A toy rover's camera head stands on this gear, which sits on top of the mast. In other models from the same set it has to work as a gear.

- The mast's end is a cross-shaped axle, 4.8 mm over arms 1.8 mm thick. It fills the gear's full depth, one 9 mm grid cell.
- Two pegs of the head come down from above, 9 mm either side of the axle. They are 5.08 mm thick, with a 6 mm collar and barbs 5.76 mm over, 7.06 mm apart. The set's hole is 5 mm with seats 6.2 × 0.9 mm at both mouths.
- The head should also fit when turned by 90°.
- Teeth: module 1, 20°. It must mesh with the set's 18-tooth gear placed two cells along and two across, 25.46 mm away.
- Pegs go in with about 30 N; the gear should hold on its axle with about 25 N.
- 100,000 a year.

The centre distance picks the tooth count: 2 × 25.46 − 18 = 32.9, so 33 teeth. That pair wants 25.5 mm, and the 0.04 mm it lacks comes out of the backlash. The teeth are 0.12 mm thin for this, and their ends are bevelled.

The gear is 8.8 mm deep to fill its cell, but solid acetal that thick would sink and pull the teeth out of round. I core both faces down to a 3 mm web, which leaves a rim about 1.35 mm thick under the teeth, a 7.2 mm hub and four bosses. The walls of these recesses are 2.9 mm deep, and the rim shrinks onto the steel that forms them. Straight walls would drag on that steel all the way out, and about 0.5° of draft frees them. I give them the 0.6° of the pegs' holes, which thickens each wall by 0.03 mm a side at the web.

The bosses stand 9 mm from the axle at every quarter turn, so the two pegs fit either way round. Ribs in the cross-shaped hole grip the axle by 0.03 mm. The mould parts across the teeth and fills through the hub, which keeps the flow to the rim even.

CAD program (CadQuery, mm):

```python
"""Large gear."""

import math
import cadquery as cq

PITCH = 9
GAP = 0.1  # a piece ends this far inside its grid cell
WIDTH = PITCH - 2 * GAP
DRAFT, OPEN_DRAFT = 0.6, 2  # in the pegs' holes and the recesses, and in the pegs' seats
LEAN = math.tan(math.radians(DRAFT))
HOLE_D, NOTCH = 5, (6, 1.5)
SEAT_D, SEAT_NOTCH, SEAT_DEPTH = 6.2, (6.8, 2.6), 0.9
AXLE_D, AXLE_ARM = 4.8, 1.8
CROSS_PLAY = 0.03  # a side: an axle slides in a cross hole, whose flanks take the torque
GRIP_RIB, GRIP_AT, GRIP = (0.2, 1.2), 1.6, 0.03  # four small ribs hold it: 10 N slide a bush, 25 N a gear
LEAD_IN = 0.4
BUSH_D = 7.2
MODULE, PRESSURE_ANGLE, BACKLASH = 1, 20, 0.12
LARGE_TEETH = 33


def polar(radius, radians):
    return radius * math.cos(radians), radius * math.sin(radians)


def turned(points):
    """A body of revolution about z through points (r, z)."""
    return cq.Workplane("XZ").polyline(points).close().revolve(360, (0, 0, 0), (0, 1, 0))


def pin_hole():
    """A notched hole along z, with a seat for a collar or barb at each mouth."""
    mouth = cq.Workplane("XY", origin=(0, 0, -WIDTH / 2))
    side = (
        mouth.circle((HOLE_D + WIDTH * LEAN) / 2).extrude(WIDTH / 2, taper=DRAFT)
        .union(mouth.slot2D(*NOTCH).extrude(WIDTH / 2, taper=DRAFT))
        .union(mouth.circle(SEAT_D / 2).extrude(SEAT_DEPTH, taper=OPEN_DRAFT))
        .union(mouth.slot2D(*SEAT_NOTCH).extrude(SEAT_DEPTH, taper=OPEN_DRAFT))
    )
    return side.union(side.mirror("XY"))


def grip_ribs():
    """Four ribs about z = 0 that stand into a cross hole, two in each of two opposite corners; each has a ramp all round."""
    (wide, long), wall = GRIP_RIB, AXLE_ARM / 2 + CROSS_PLAY
    foot, crest, spread = wall + CROSS_PLAY, AXLE_ARM / 2 - GRIP, 0.4
    rib = (
        cq.Workplane("XZ", origin=(GRIP_AT, foot, 0))
        .rect(wide + spread, long + 2 * spread)
        .workplane(offset=foot - crest)
        .rect(wide, long)
        .loft(ruled=True)
    )
    corner = rib.union(rib.rotate((0, 0, 0), (1, 1, 0), 180))
    return corner.union(corner.rotate((0, 0, 0), (0, 0, 1), 180))


def cross_hole(length):
    """A cross-shaped hole along z, with a lead-in at each mouth; it grips in the middle."""
    hole = cq.Workplane("XY")
    for x, y in ((AXLE_D, AXLE_ARM), (AXLE_ARM, AXLE_D)):
        x, y = x + 2 * CROSS_PLAY, y + 2 * CROSS_PLAY
        lead_in = (
            cq.Workplane("XY", origin=(0, 0, -length / 2))
            .rect(x + LEAD_IN, y + LEAD_IN)
            .extrude(LEAD_IN, taper=math.degrees(math.atan(0.5)))
        )
        arm = cq.Workplane("XY").box(x, y, length - 2 * LEAD_IN)
        arm = arm.union(lead_in).union(lead_in.mirror("XY"))
        hole = hole.union(arm) if hole.solids().size() else arm
    return hole.cut(grip_ribs())


def flank(module, teeth, backlash):
    """Radius and half angle of an involute tooth at its root, base, middle and tip."""
    alpha, pitch_r = math.radians(PRESSURE_ANGLE), module * teeth / 2
    base, root, tip = pitch_r * math.cos(alpha), pitch_r - 1.25 * module, pitch_r + module
    half = (math.pi * module / 2 - backlash) / (2 * pitch_r) + math.tan(alpha) - alpha
    start = max(base, root + 0.1 * module)
    pressure = [(r, math.acos(min(base / r, 1))) for r in (root, start, (start + tip) / 2, tip)]
    return [(r, half - math.tan(a) + a) for r, a in pressure]


def spur_gear(module, teeth, width, backlash=BACKLASH):
    """A spur gear centred on z = 0, with a tooth on +x."""
    points, step = flank(module, teeth, backlash), 2 * math.pi / teeth
    outline = cq.Workplane("XY", origin=(0, 0, -width / 2))
    for k in range(teeth):
        rising = [polar(r, k * step - a) for r, a in points]
        falling = [polar(r, k * step + a) for r, a in reversed(points)]
        outline = outline.lineTo(*rising[0]) if k else outline.moveTo(*rising[0])
        outline = (
            outline.lineTo(*rising[1])
            .threePointArc(rising[2], rising[3])
            .lineTo(*falling[0])
            .threePointArc(falling[1], falling[2])
            .lineTo(*falling[3])
        )
    return outline.close().extrude(width)


teeth = LARGE_TEETH
rim_r = 13.9
web = 3
bosses = [polar(PITCH, k * math.pi / 2) for k in range(4)]

tip, half = MODULE * (teeth / 2 + 1) + 0.1, WIDTH / 2
gear = spur_gear(MODULE, teeth, WIDTH).intersect(
    turned([(0, -half), (tip - 2, -half), (tip, 1.2 - half), (tip, half - 1.2), (tip - 2, half), (0, half)])
)

# rim, hub and bosses thicken by their draft toward the web
depth = half - web / 2
grown = depth * LEAN
recess = turned([(BUSH_D / 2 + grown, web / 2), (rim_r - grown, web / 2), (rim_r, half), (BUSH_D / 2, half)])
for x, y in bosses:
    boss = cq.Solid.makeCone(WIDTH / 2 - 0.1 + grown, WIDTH / 2 - 0.1, depth, cq.Vector(x, y, web / 2))
    recess = recess.cut(cq.Workplane(obj=boss))
gear = gear.cut(recess).cut(recess.mirror("XY"))

gear = gear.cut(cross_hole(WIDTH))
hole = pin_hole().rotate((0, 0, 0), (0, 0, 1), 90).translate((PITCH, 0, 0))
for k in range(4):
    gear = gear.cut(hole.rotate((0, 0, 0), (0, 0, 1), 90 * k))

result = gear
```
